- Seals the lid of a drone's battery compartment against rain, IP43.
- It is squeezed between a flat rim below and the lid's flat ring above, which end up 4 mm apart.
- From the centre: the rim's face runs from radius 152 to 174 mm. The seal may overhang the opening by up to 1 mm.
- At the nose a hinge 28 mm wide lies on the rim, with its inner edge 160 mm from the centre. The seal must pass inside it unbroken.
- Two finger latches and the hinge together give about 120 N of push.
- The lid is opened at every battery change, in sun, cold and wet.
- 200 a year.

The push is small and the line long, so the seal must be narrow and very soft. A ring 7.5 mm wide at radius 164.5 to 172 covers about 7900 mm²; 120 N on it is 15 kPa. Soft EPDM sponge 5.5 mm thick gives that when squeezed to 4 mm, and the 1.5 mm of squeeze takes up unevenness in rim and lid.

At the nose the ring bends inward on a 150 mm arc. Its outer edge passes 159 mm from the centre, just inside the hinge, and so the seal stays closed. There the inner edge overhangs the opening by 0.5 mm. Radii of 30 mm outside and 22.5 mm inside lead into the bend and keep the width nearly even.

It is cut whole from sheet with a steel-rule die. A strip cut to length would need a glued joint, where rain could enter.

The part in CadQuery (millimetres):

```python
"""Gasket."""

import cadquery as cq

GASKET_R, GASKET_W, GASKET_T = 172, 7.5, 5.5  # soft sponge, 15 kPa when squeezed from 5.5 to 4: about 40 N on each latch and on the hinge
DETOUR_AT, DETOUR_R, DETOUR_BLEND = (0, -309), 150, 30  # the gasket passes inside the hinge


def gasket_edge(inset):
    return (
        cq.Sketch()
        .circle(GASKET_R - inset)
        .push([DETOUR_AT])
        .circle(DETOUR_R + inset, mode="s")
        .reset()
        .vertices("<Y")
        .fillet(DETOUR_BLEND - inset)
        .reset()
    )


opening = cq.Workplane("XY").placeSketch(gasket_edge(GASKET_W)).extrude(GASKET_T)
gasket = cq.Workplane("XY").placeSketch(gasket_edge(0)).extrude(GASKET_T).cut(opening)

result = gasket
```
